This part ties together the tops of a bench tube bender's two 6 mm side plates, whose inner faces are 106 mm apart, and holds the nut of its vertical feed screw midway between them. The nut enters from below: its body is 32.05 mm in diameter and 22 mm long above a 39 mm flange, and it pushes up with 15 kN. Each plate has two 11 mm holes, 40 mm either side of the screw's axis and all at one level, for M10 x 25 cap screws on 2 mm washers; above that level a lock nut comes down to 12 mm, and the plates are 140 mm wide at the top. The workshop is dusty and unheated, and 2,000 are needed a year.

The nut's thrust bends this part between the plates, so I make it a solid S355 block, 110 x 106 x 20 mm. Through the bore, 78 mm of width is left. Taken as a central load, 7,500 N × 53 mm over 78 × 20²/6 mm³ gives 76 MPa.

The two end faces are milled, because they set the distance between the plates. The 32 mm bore grips the nut by 0.05 mm, and a 1 mm chamfer at its lower edge leads the nut in. The flange bears on the face around it, at about 52 MPa.

Each end has two M10 holes at mid-thickness, tapped 21 mm deep and drilled to 25 mm. The screws reach 25 − 2 − 6 = 17 mm in, so they cannot bottom. The block is tumbled and blackened against rust.

CAD program (FreeCAD, mm):

```python
"""Top block."""

import FreeCAD as App
import Part
from FreeCAD import Vector

GAP = 106  # between the plates
FRAME_M = 10
FRAME_TAP, FRAME_DRILL = 21, 25  # depths
CORE = {6: 5, 8: 6.8, 10: 8.5}  # tap drills
BLOCK_SCREW = (40, 265)
BLOCK_W, BLOCK_T = 110, 20
CHAMFER = 1
NUT_D = 32


def both(x, z):
    return [(-x, z), (x, z)]


block = Part.makeBox(
    BLOCK_W, GAP, BLOCK_T, Vector(-BLOCK_W / 2, -GAP / 2, -BLOCK_T / 2)
)
bottom = Vector(0, 0, -BLOCK_T / 2)
block = block.cut(Part.makeCylinder(NUT_D / 2, BLOCK_T, bottom))
block = block.cut(Part.makeCone(NUT_D / 2 + CHAMFER, NUT_D / 2, CHAMFER, bottom))

for side in (-1, 1):
    inward = Vector(0, -side, 0)
    for x, z in both(BLOCK_SCREW[0], 0):
        start = Vector(x, side * GAP / 2, z)
        block = block.cut(
            Part.makeCylinder(CORE[FRAME_M] / 2, FRAME_DRILL, start, inward)
        )
        block = block.cut(Part.makeCylinder(FRAME_M / 2, FRAME_TAP, start, inward))

result = block
Part.show(result)
```
